Please design the foot of a benchtop drill press. It carries the column, and tall work is clamped on it.

Datum: the column's axis. The column's flange is 111 mm across and held by three M8 bolts on a radius of 46 mm, at 0°, 120° and 240°, with 0° pointing away from the spindle. The spindle's axis is 156 mm in front of the datum. The work surface there must be level with the flange's seat. Clamps use T-bolts with 12 mm shanks and heads of 12 x 20 mm, let in from above.

Drilling pushes 1,000 N down on the work and pulls the same up through the column, along the spindle's axis. Two M10 bolts hold the foot to a bench that may be uneven. Keep within 400 x 260 mm. Expect chips and oil. We need 10,000 a year.

The load tips the flange about its rear edge: 1,000 N x (156 + 55.5) mm over a lever of 78.5 mm puts about 1,350 N on each of the two front bolts. The part therefore needs local depth at the bolts, not thickness all over.

Grey iron, sand cast over one core, gives a shell of 355 x 235 mm with 5 mm walls. Ribs cross underneath, and a 20 mm boss gives each M8 thread its depth. Pad and seat both finish at 42 mm, so they can be ground level with each other.

Four corner feet stand on the bench, with 7 mm arches between them. Under each bench hole a webbed boss reaches down level with the feet, so the M10 bolt squeezes solid iron and does not bend the shell. That holds only where the boss touches: on an uneven bench, any boss or foot that stands clear must be shimmed before the bolts are tightened. Two slots, 14 mm wide, open to 28 mm at the front for the T-heads. Under a plain pad a head could turn with its nut, and after a quarter turn its 12 mm width would pass up through the 14 mm slot and the clamp would let go. So each slot has a rib along both its sides underneath, 10 mm deep, with 22 mm between the two at their feet and, by their draft, 21.3 mm at the top: the 20 mm head slides through, but it is 23.3 mm across its corners and cannot turn there. The ribs' roots are square, so that the head seats flat. They begin 2 mm behind the wide opening, so a clamp is safe only with its bolt back in the narrow slot. A raised rim keeps chips and oil on the deck, but what falls into the slots drops through to the bench.

The model, in CadQuery:

```python
"""Base."""

from math import cos, radians, sin, tan
import cadquery as cq

X, Y, Z = cq.Vector(1, 0, 0), cq.Vector(0, 1, 0), cq.Vector(0, 0, 1)
CHAMFER = 1
EDGE_BREAK = 0.5
WALL = 5
RIB = 4
DRAFT = 2
CAST_R = 2.5
BLEND = 2
LEAD_IN = 0.5
BASE_L, BASE_W, BASE_X, BASE_R = 355, 235, -80, 12
PLINTH_H, PLINTH_STEP, PLINTH_SLOPE, RIM_H, RIM_W, DECK_H, SKIRT_SLOPE = 15, 4, 7, 38, 4, 35.5, 16
SKIRT_R, RIM_EDGE, DECK_R, DECK_SLOPE = 13, 1.8, 3, 25
FOOT_L, FOOT_W, ARCH_H, ARCH_R = 47, 52, 7, 3
PAD_Z, PAD_X, PAD_W, PAD_R = 42, (-235, -74), 170, 6
BENCH_HOLE, BENCH_X, BENCH_Y = 11, -56, 72
BASE_SLOT_W, BASE_SLOT_X, BASE_SLOT_Y, BASE_SLOT_R, SLOT_HEAD = 14, (-214, -94), 67, 3, (14, 28)
HEAD_GAP, HEAD_RIB_W, HEAD_RIB_H = 22, 6, 10  # the ribs that keep a T-head from turning: gap between them, width, depth
SEAT_D, SEAT_SLOPE = 116, 10
BASE_RIB_FOOT, BASE_RIB_X, BASE_RIB_Y, BASE_BOSS, BENCH_WEB = 20, (-72, 0), 40, 20, 18
PAD_ROOM_X, PAD_ROOM, PAD_ROOM_SLOPE = -158, (148, 164), 20
FLANGE_BOLT_R = 46
FLANGE_BOLTS = (0, 120, 240)


def polar(r, angle, z=0):
    return (r * cos(radians(angle)), r * sin(radians(angle)), z)


def boss(start, d, length, taper=0):
    return cq.Workplane("XY", origin=start).circle(d / 2).extrude(length, taper=taper)


def pad(centre, length, width, r, height, taper=0, way=Z):
    """A rounded rectangle, extruded with draft."""
    outline = cq.Sketch().rect(length, width).vertices().fillet(r)
    return cq.Workplane(cq.Plane(centre, X, way)).placeSketch(outline).extrude(height, taper=taper)


def rib(foot, way, length, height, width=RIB):
    """A cast rib that widens upward by the draft."""
    root = width / 2 + height * tan(radians(DRAFT))
    return (
        cq.Workplane(cq.Plane(foot, Z, way))
        .polyline([(0, -width / 2), (height, -root), (height, root), (0, width / 2)])
        .close()
        .extrude(length)
    )


def hollow_corners(body, hollow=True):
    """The edges along which two faces meet in an inside corner, or else in an outside one."""
    solid = body.solids().val()
    normals = {}
    for face in solid.Faces():
        for edge in face.Edges():
            normals.setdefault(edge, []).append(face.normalAt(edge.positionAt(0.5)))
    return [
        edge
        for edge, n in normals.items()
        if n[0].dot(n[-1]) < 0.95
        and solid.isInside(edge.positionAt(0.5) + (n[0] - n[-1]) * 0.05) == hollow
    ]


def wide(width, middle=0):
    return (middle - width / 2, middle + width / 2)


def base_outside():
    """Origin: the column's axis on the floor."""
    top_in = PLINTH_STEP + (RIM_H - PLINTH_H) * tan(radians(SKIRT_SLOPE)) + RIM_W
    base = (
        pad((BASE_X, 0, 0), BASE_L, BASE_W, BASE_R, PLINTH_H, PLINTH_SLOPE)
        .faces(">Z").edges().fillet(BLEND)
        .union(pad((BASE_X, 0, PLINTH_H), BASE_L - 2 * PLINTH_STEP, BASE_W - 2 * PLINTH_STEP, SKIRT_R, RIM_H - PLINTH_H, SKIRT_SLOPE))
        .cut(pad((BASE_X, 0, RIM_H), BASE_L - 2 * top_in, BASE_W - 2 * top_in, DECK_R, RIM_H - DECK_H, DECK_SLOPE, -Z))
        .faces(">Z").edges().fillet(RIM_EDGE)
    )

    (front, rear), side = PAD_X, PAD_W / 2
    inner = 2 * BENCH_Y - side
    work_pad = (
        cq.Workplane("XY", origin=(0, 0, DECK_H))
        .moveTo(front + BLEND, -side)
        .lineTo(BENCH_X, -side)
        .tangentArcPoint((BENCH_X, -inner), relative=False)
        .lineTo(rear + PAD_R, -inner)
        .tangentArcPoint((rear, PAD_R - inner), relative=False)
        .lineTo(rear, inner - PAD_R)
        .tangentArcPoint((rear + PAD_R, inner), relative=False)
        .lineTo(BENCH_X, inner)
        .tangentArcPoint((BENCH_X, side), relative=False)
        .lineTo(front + BLEND, side)
        .tangentArcPoint((front, side - BLEND), relative=False)
        .lineTo(front, BLEND - side)
        .tangentArcPoint((front + BLEND, -side), relative=False)
        .close()
        .extrude(PAD_Z - DECK_H, taper=DRAFT)
    )
    base = base.union(work_pad).union(boss((0, 0, DECK_H), SEAT_D, PAD_Z - DECK_H, SEAT_SLOPE))
    deck = base.faces("|Z").filter(lambda face: abs(face.Center().z - DECK_H) < 0.001).val()
    base = base.newObject([edge for root in deck.innerWires() for edge in root.Edges()]).fillet(CAST_R)

    for y in (-BASE_SLOT_Y, BASE_SLOT_Y):
        base = base.cut(
            pad((sum(BASE_SLOT_X) / 2, y, DECK_H), BASE_SLOT_X[1] - BASE_SLOT_X[0], BASE_SLOT_W, BASE_SLOT_R, PAD_Z, -DRAFT)
        ).cut(
            pad((BASE_SLOT_X[0] + SLOT_HEAD[0] / 2, y, DECK_H), *SLOT_HEAD, BASE_SLOT_R, PAD_Z, -DRAFT)
        )
    return base


def base_room():
    """The arches between the feet, and the hollow underside with its ribs and bolt bosses; those of the bench bolts stand on the bench"""
    slope, (front, rear), ceiling, rib_h = radians(SKIRT_SLOPE), wide(BASE_L, BASE_X), DECK_H - WALL, PAD_Z - BASE_RIB_FOOT
    room_in = PLINTH_STEP + WALL / cos(slope) - PLINTH_H * tan(slope)
    room = pad((BASE_X, 0, 0), BASE_L - 2 * room_in, BASE_W - 2 * room_in, SKIRT_R, ceiling, SKIRT_SLOPE).union(
        pad((PAD_ROOM_X, 0, ceiling), *PAD_ROOM, PAD_R, PAD_Z - DECK_H, PAD_ROOM_SLOPE)
    )
    room = room.newObject(hollow_corners(room)).fillet(BLEND)

    for x in BASE_RIB_X:
        room = room.cut(rib((x, -BASE_W / 2, BASE_RIB_FOOT), Y, BASE_W, rib_h))
    for y in (-BASE_RIB_Y, BASE_RIB_Y):
        room = room.cut(rib((BASE_RIB_X[0], y, BASE_RIB_FOOT), X, rear - BASE_RIB_X[0], rib_h))
    room = room.cut(rib((front, 0, BASE_RIB_FOOT), X, BASE_RIB_X[0] - front, rib_h))
    for angle in FLANGE_BOLTS:
        room = room.cut(boss(polar(FLANGE_BOLT_R, angle, BASE_RIB_FOOT), BASE_BOSS, rib_h, -DRAFT))

    for plane, middle, span, reach in (
        ("XZ", BASE_X, BASE_L - 2 * FOOT_L, wide(BASE_W)),
        ("YZ", 0, BASE_W - 2 * FOOT_W, (front, rear)),
    ):
        a, b = wide(span, middle)
        corners = [(a - ARCH_R, -ARCH_H), (b + ARCH_R, -ARCH_H), (b - ARCH_R, ARCH_H), (a + ARCH_R, ARCH_H)]
        arch = cq.Sketch().polygon(corners + corners[:1]).vertices().fillet(ARCH_R)
        room = room.union(
            cq.Workplane(plane).workplane(offset=reach[0]).placeSketch(arch).extrude(reach[1] - reach[0])
        )

    for y in (-BENCH_Y, BENCH_Y):
        room = room.cut(boss((BENCH_X, y, 0), BASE_BOSS, PAD_Z, -DRAFT))
        room = room.cut(rib((BASE_RIB_X[0], y, BASE_RIB_FOOT), X, BENCH_X - BASE_RIB_X[0], rib_h, BENCH_WEB))
    edges = [edge for edge in hollow_corners(room, False) if PLINTH_H <= edge.positionAt(0.5).z <= PAD_Z]
    room = room.newObject(edges).fillet(CAST_R)

    # The ribs beside the slots come after the fillets: a round root would hold the T-heads off their seat
    start, foot = BASE_SLOT_X[0] + SLOT_HEAD[0] + BLEND, PAD_Z - WALL - HEAD_RIB_H
    for slot_y in (-BASE_SLOT_Y, BASE_SLOT_Y):
        for y in wide(HEAD_GAP + HEAD_RIB_W, slot_y):
            room = room.cut(rib((start, y, foot), X, BASE_SLOT_X[1] - start, PAD_Z - foot, HEAD_RIB_W))
    return room


seat = SEAT_D / 2 - (PAD_Z - DECK_H) * tan(radians(SEAT_SLOPE)) - EDGE_BREAK
seat_chamfer = (
    cq.Workplane("XZ")
    .polyline([(seat, PAD_Z), (seat + CHAMFER, PAD_Z), (seat + CHAMFER, PAD_Z - CHAMFER)])
    .close()
    .revolve(360, (0, 0, 0), (0, 1, 0))
)

base = (
    base_outside()
    .cut(base_room())
    .faces(">Z").faces("<X").edges().chamfer(EDGE_BREAK)
    .cut(seat_chamfer)
    .copyWorkplane(cq.Workplane("XY", origin=(0, 0, PAD_Z)))
    .pushPoints([polar(FLANGE_BOLT_R, angle) for angle in FLANGE_BOLTS])
    .hole(8)
    .pushPoints([(BENCH_X, -BENCH_Y), (BENCH_X, BENCH_Y)])
    .cskHole(BENCH_HOLE, BENCH_HOLE + 2 * LEAD_IN, 90)
)

result = base
```
